- Carries a plastic grip clear of a grill's hot sheet. Three per grill: 150,000 a year.
- Datum: the sheet's outer face, midway between two M6 screws that stand 67 mm apart.
- Grip: two mouldings that meet 57 mm above the sheet and clamp the bracket's ends there. Their pockets are 14.5 wide and 102.5 apart, measured over the outer ends. A screw post 7.5 mm thick stands at the centre.
- Fingers need 30 mm between grip and sheet.
- Load: 50 N at the grip, away from the sheet or, on an end wall, parallel to it and square to the grip.
- The sheet reaches 300 C, and as little heat as possible should get to the grip.

Stainless 304 suits this part because it conducts poorly and needs no coat. A strip 14 x 2 mm bent into a U passes about 28e-6 x 15 x 240 / 0.055 = 1.8 W up each leg.

The U is 102 mm long and its ends turn in by 14 mm, 57 mm above the sheet. The mouldings trap them there, so the bracket needs no screws of its own at the grip. The ends stop well short of the centre post.

The worst load is the lift on an end wall. It twists each side of the base with 25 x 58 = 1,450 Nmm, or 86 MPa of shear. That equals about 150 MPa in tension, against some 210 for soft 304 when cold, but only about 110 at 300 C. In soft strip the bracket thus misses its load by over a quarter when hot, and can stay bent. The strip is therefore ordered cold-rolled to a proof stress of at least 350 MPa, in the same 14 x 2 mm. Even if heat took as large a share of that as it does of soft strip, 350 x 110 / 210 = 183 MPa would be left. A hot lift still needs a test. A progressive die makes the four bends at 2 mm inside radius, with the 6.6 mm holes 10 mm clear of them.

The model, in FreeCAD:

```python
"""Handle bracket. A U of strip that stands the grip off the hot sheet."""

import FreeCAD as App
import Part
from FreeCAD import Vector

M6_HOLE = 6.6
HANDLE_PITCH = 67
BRACKET_L, BRACKET_W, BRACKET_T = 102, 14, 2  # 304 strip, cold-rolled to a proof stress of at least 350 MPa: soft strip can stay bent after a hot lift
BRACKET_R = 2  # the strip's least bend radius
SEAM_Z = 57
RETURN_L = 14  # the bracket's ends turn in, and are trapped between the grip's two mouldings
HANDLE_HOLES = [(-HANDLE_PITCH / 2, 0), (HANDLE_PITCH / 2, 0)]

top = SEAM_Z + BRACKET_T


def rounded_box(length, width, z0, z1, radius):
    """A box centred on the Z axis, with its edges along Y rounded."""
    box = Part.makeBox(length, width, z1 - z0, Vector(-length / 2, -width / 2, z0))
    edges = [e for e in box.Edges if abs(e.tangentAt(e.FirstParameter).y) > 0.99]
    return box.makeFillet(radius, edges)


inside = rounded_box(BRACKET_L - 2 * BRACKET_T, 2 * BRACKET_W, BRACKET_T, SEAM_Z, BRACKET_R)

# the gap between the turned-in ends
opening_l = BRACKET_L - 2 * RETURN_L
opening = Part.makeBox(
    opening_l, 2 * BRACKET_W, 4 * BRACKET_T, Vector(-opening_l / 2, -BRACKET_W, top - 2 * BRACKET_T)
)

holes = [Part.makeCylinder(M6_HOLE / 2, top, Vector(x, y, -top / 2)) for x, y in HANDLE_HOLES]

bracket = rounded_box(BRACKET_L, BRACKET_W, 0, top, BRACKET_R + BRACKET_T)
for tool in [inside, opening] + holes:
    bracket = bracket.cut(tool)

result = bracket
Part.show(result)
```
